A camera turret turns on two ball bearings inside a round housing. Your part closes the top of that housing and holds the upper bearing, a 6008 (40 × 68 × 15 mm). Heights are from the housing's top face.

The housing is 124 mm outside and has a 100 mm bore, with six M4 threads on a 112 mm circle. The motor's stator ends 6 mm below zero. The bearing must sit from +4 to +19 mm; its inner ring is pressed down from above to take up play, so you carry the outer ring from below. The shaft under the bearing is 45 mm thick.

An encoder stands on top at +19 mm, on three M3 screws on a 78 mm circle that reach 5 mm down. The stator's 4 mm cable comes up 45.5 mm from the axis.

At launch the bearing pushes sideways with 10.2 kN. 20 a year.

Everything here turns on one axis: bearing seat, pilot and encoder face. I turn the cap from 6061-T6 bar, so these faces come from the same machine and run true.

The bearing bore is 67.98 mm, an N7 fit, and 15 mm deep. It ends on a 3 mm lip with a 62 mm opening. The lip holds only the outer ring and clears the shaft by 8.5 mm a side. On the seat the launch load gives 10,200 / (68 × 15) = 10 MPa.

Below the flange a 99.95 mm pilot enters the housing bore by 1.8 mm. It takes the side load, so the six M4 screws need only clamp. Less its own 0.4 mm lead-in and the housing's it sees 10,200 / (100 × 1.0) = 102 MPa.

The flange is 124 mm across like the housing and 19 mm thick, which brings its top level with the bearing. There the M3 holes are tapped 7 mm deep. A 6 mm hole lets the motor cable through.

The part in FreeCAD (millimetres):

```python
"""Pan cap. The housing's top face, the zero of the heights above, is at z = 86 here."""

import math
import FreeCAD as App
import Part
from FreeCAD import Vector

PAN_TOP, ENCODER_CIRCLE = 105, 78
PAN_CAP = (84.2, ((99.95, 86), (124, PAN_TOP)), ((66, 87), (62, 90), (67.98, PAN_TOP)))
LEAD_IN = 0.4


def polar(radius, degrees):
    return radius * math.cos(math.radians(degrees)), radius * math.sin(math.radians(degrees))


def circle_of(diameter, count, start=0):
    return [polar(diameter / 2, start + 360 * k / count) for k in range(count)]


def turned_outline(sizes):
    """The outside and the inside of a turned piece as (radius, z), with a lead-in on every edge that stands out."""
    start, lines = sizes[0], []
    for steps, out in ((sizes[1], 1), (sizes[2], -1)):
        points, low = [], start
        for k, (diameter, high) in enumerate(steps):
            r = diameter / 2
            proud = [not 0 <= j < len(steps) or out * (diameter - steps[j][0]) > 0 for j in (k - 1, k + 1)]
            points += [(r - out * LEAD_IN, low), (r, low + LEAD_IN)] if proud[0] else [(r, low)]
            points += [(r, high - LEAD_IN), (r - out * LEAD_IN, high)] if proud[1] else [(r, high)]
            low = high
        lines.append(points)
    return lines


def spun(points):
    """Revolves an outline of (radius, z) about z."""
    corners = [Vector(r, 0, z) for r, z in points]
    face = Part.Face(Part.makePolygon(corners + corners[:1]))
    return face.revolve(Vector(0, 0, 0), Vector(0, 0, 1), 360)


# circle, count, first angle, diameter, top, bottom
TURNED_HOLES = (
    (112, 6, 30, 4.5, PAN_TOP, 86),
    (ENCODER_CIRCLE, 3, 0, 3, PAN_TOP, PAN_TOP - 7),
    (91, 1, 270, 6, PAN_TOP, PAN_CAP[0]),
)

outside, inside = turned_outline(PAN_CAP)
cap = spun(outside + inside[::-1])

holes = []
for circle, count, first, diameter, z0, z1 in TURNED_HOLES:
    for x, y in circle_of(circle, count, first):
        holes.append(Part.makeCylinder(diameter / 2, z0 - z1, Vector(x, y, z1)))

result = cap.cut(holes)
Part.show(result)
```
